Please design the rear cover of a servo motor. It shields the encoder and carries the signal receptacle. Count from the motor's rear face and the shaft's axis.

Four bosses stand on that face on a 92 mm circle at 45°, 8 mm across and 7.5 high, with M4 threads. A 2 mm rubber gasket lies on the face and should end up at 1.6 mm, whatever the screws' torque. The encoder and its looped leads fill a cylinder 67 mm across to 40 mm back; a 52 mm cap with its screws goes on to 45.3 mm.

The receptacle points up, centred 20.9 mm behind the face. It has a 38.1 mm square flange, four M3 screws 29.4 mm apart and a 28.5 mm tail; its solder cups end 9.5 mm below the flange, and a 1 mm gasket, squeezed to 0.8 mm, goes under it. The cover must keep out dust and water jets. 20,000 a year.

A thin shell with a side outlet at this volume is a die casting: A380, with one slide for the receptacle's bore, then painted and tapped, in that order: the receptacle's screws carry its earth and need bare threads.

The shell is 75.4 mm across with a 2.2 mm wall and 47 mm long, which leaves about 1 mm behind the encoder. Draft narrows it toward the rear, and the leads still clear it.

Four ears have sockets that drop over the bosses. Each socket is 5.9 mm deep on a 7.5 mm boss, so metal meets metal with the gasket at 1.6 mm, and the bosses also locate the cover. The sockets' floors are masked from the paint, and the bosses' ends must be bare too, or the receptacle's earth stops at the cover. The gasket lies under an 83 mm rim.

A tower, 39 mm wide, gives the receptacle a flat seat 46 mm above the axis. The solder cups then end at 37.3 mm, clear of the 33.5 mm that encoder and leads need. Its 33.5 mm bore passes the tail and leaves metal for four M3 threads, 7.5 mm deep.

The part in build123d (millimetres):

```python
"""Encoder cover. The origin is on the shaft's axis in the plane of the rim, 1.6 mm behind the motor's rear face; -Z points to the rear and +Y up.
HOUSING_BACK, COVER_AT and SIGNAL_AT count from the motor's front mounting face."""

import functools
import math
from build123d import *

DRAFT, CORE_DRAFT = 1.5, 2.5  # degrees, on the shell inside and out, and in the receptacle's bore
FLANGE_DEPTH = 18
HOUSING_LENGTH = 109
HOUSING_FRONT = -FLANGE_DEPTH
HOUSING_BACK = HOUSING_FRONT - HOUSING_LENGTH
SHIELD_THICK = 9
COVER_CIRCLE = 92
COVER_BOSS_HEIGHT = 7.5
COVER_GAP = 1.6
COVER_AT = HOUSING_BACK - SHIELD_THICK - COVER_GAP
COVER_D, COVER_LENGTH, COVER_WALL, COVER_CHAMFER = 75.4, 47, 2.2, 5
COVER_RIB_PITCH, COVER_RIB_HEIGHT, COVER_RIB_WIDTHS = 12, 1.6, (3.6, 1.8)
COVER_RIM_D, COVER_RIM_THICK = 83, 3
EAR_D, EAR_HEIGHT, EAR_SOCKET_D = 15, 9.5, 9.2
TOWER_WIDTH, TOWER_LENGTH, TOWER_TOP, TOWER_BORE = 39, 38.6, 46, 33.5  # it carries the encoder receptacle
SIGNAL_AT = -156.9
BLOCK_CORNER = 2.5
SHELL_HOLES = 29.4
METRIC = {2: (0.4, 1.6, 2.4, 3.8, 2, 1.5), 2.5: (0.45, 2.05, 2.9, 4.5, 2.5, 2), 3: (0.5, 2.5, 3.4, 5.5, 3, 2.5),
          4: (0.7, 3.3, 4.5, 7, 4, 3), 6: (1, 5, 6.6, 10, 6, 5)}
SHELL_TAP = (3, 7.5, 9)


def polar(radius, angle):
    return radius * math.cos(math.radians(angle)), radius * math.sin(math.radians(angle))


def circle_of(diameter, angles):
    return [polar(diameter / 2, a) for a in angles]


def corners(width, height):
    return [(sx * width / 2, sy * height / 2) for sx, sy in ((1, 1), (-1, 1), (-1, -1), (1, -1))]


def lean(height, angle=DRAFT):
    return abs(height) * math.tan(math.radians(angle))


def clearance(d):
    return METRIC[d][2]


DIAGONALS = (45, 135, 225, 315)
COVER_POINTS = circle_of(COVER_CIRCLE, DIAGONALS)
SHELL_POINTS = corners(SHELL_HOLES, SHELL_HOLES)


def half_section(points, blends=()):
    """A section of (radius, z) points, to be revolved about z; blends: (radius of the blend, indices of its corners)."""
    with BuildSketch(Plane.XZ) as section:
        Polygon(*points, align=None)
        for radius, indices in blends:
            fillet([section.vertices().sort_by_distance((*points[i], 0))[0] for i in indices], radius)
    return section.sketch


def discs(points, d, z=0):
    with BuildSketch(Plane.XY.offset(z)) as sketch:
        with Locations(*points):
            Circle(d / 2)
    return sketch.sketch


@functools.cache
def tapped(d, thread, drilled):
    """A blind tapped hole with its drill point; the mouth is at z = 0."""
    core = METRIC[d][1] / 2
    with BuildPart() as hole:
        revolve(half_section([(0, 0), (d / 2, 0), (d / 2, -thread), (core, -thread), (core, -drilled), (0, -drilled - lean(core, 31))]), Axis.Z)
    return hole.part


def cover_room():
    """The room inside the encoder cover, as a half section."""
    r, end = COVER_D / 2 - COVER_WALL, COVER_WALL - COVER_LENGTH
    knee = end + COVER_CHAMFER - 1
    return half_section([(0, 0), (r, 0), (r - lean(knee), knee), (r - lean(knee) - COVER_CHAMFER + 1, end), (0, end)], [(2, (2, 3))])


def tower_bore():
    """The way from the cover's room to its receptacle."""
    with BuildPart() as bore:
        with BuildSketch(Plane.ZX.offset(TOWER_TOP)):
            with Locations((SIGNAL_AT - COVER_AT, 0)):
                Circle(TOWER_BORE / 2)
        extrude(amount=-TOWER_TOP / 2, taper=CORE_DRAFT)
    return bore.part


@functools.cache
def encoder_cover_casting():
    r, knee = COVER_D / 2, COVER_CHAMFER - COVER_LENGTH
    with BuildPart() as rib:
        for z, width in zip((0, knee), COVER_RIB_WIDTHS):
            with BuildSketch(Plane.XY.offset(z)):
                with Locations((r - lean(z) + COVER_RIB_HEIGHT / 2 - 0.5, 0)):
                    Trapezoid(width, COVER_RIB_HEIGHT + 1, 85, rotation=-90)
        loft()
    with BuildPart() as casting:
        revolve(half_section([(0, 0), (r, 0), (r - lean(knee), knee), (r - lean(knee) - COVER_CHAMFER, -COVER_LENGTH), (0, -COVER_LENGTH)]), Axis.Z)
        with Locations(*[Rot(0, 0, a) for a in range(-90 - 11 * COVER_RIB_PITCH, 50, COVER_RIB_PITCH)]):
            add(rib.part)
        # Rim, ears and the receptacle's tower
        extrude(discs([(0, 0)], COVER_RIM_D), amount=-COVER_RIM_THICK, taper=3)
        extrude(discs(COVER_POINTS, EAR_D), amount=-EAR_HEIGHT, taper=2)
        with BuildSketch():
            with PolarLocations((r + COVER_CIRCLE / 2) / 2 - 2, 4, DIAGONALS[0]):
                Rectangle(COVER_CIRCLE / 2 - r, EAR_D - 4)
        extrude(amount=1 - EAR_HEIGHT, taper=2)
        with BuildSketch(Plane.ZX.offset(TOWER_TOP)):
            wide, narrow = (TOWER_WIDTH + lean(TOWER_LENGTH)) / 2, (TOWER_WIDTH - lean(TOWER_LENGTH)) / 2
            Polygon((0, wide), (-TOWER_LENGTH, narrow), (-TOWER_LENGTH, -narrow), (0, -wide), align=None)
            fillet(vertices().group_by(Axis.X)[0], BLOCK_CORNER)
        extrude(amount=-TOWER_TOP / 2 - 4)
        revolve(cover_room(), Axis.Z, mode=Mode.SUBTRACT)
        add(tower_bore(), mode=Mode.SUBTRACT)
        # Each ear sits on a boss of the rear shield, which locates the cover and limits the gasket's squeeze
        extrude(discs(COVER_POINTS, EAR_SOCKET_D), amount=COVER_GAP - COVER_BOSS_HEIGHT, taper=3.5, mode=Mode.SUBTRACT)
        extrude(discs(COVER_POINTS, clearance(4) + 0.6, COVER_GAP - COVER_BOSS_HEIGHT), amount=-EAR_HEIGHT, taper=4.5, mode=Mode.SUBTRACT)
    return casting.part


with BuildPart() as cover:
    add(encoder_cover_casting())
    with Locations(*[Location((across, TOWER_TOP, SIGNAL_AT - COVER_AT + along), (-90, 0, 0)) for along, across in SHELL_POINTS]):
        add(tapped(*SHELL_TAP), mode=Mode.SUBTRACT)

result = cover.part
```
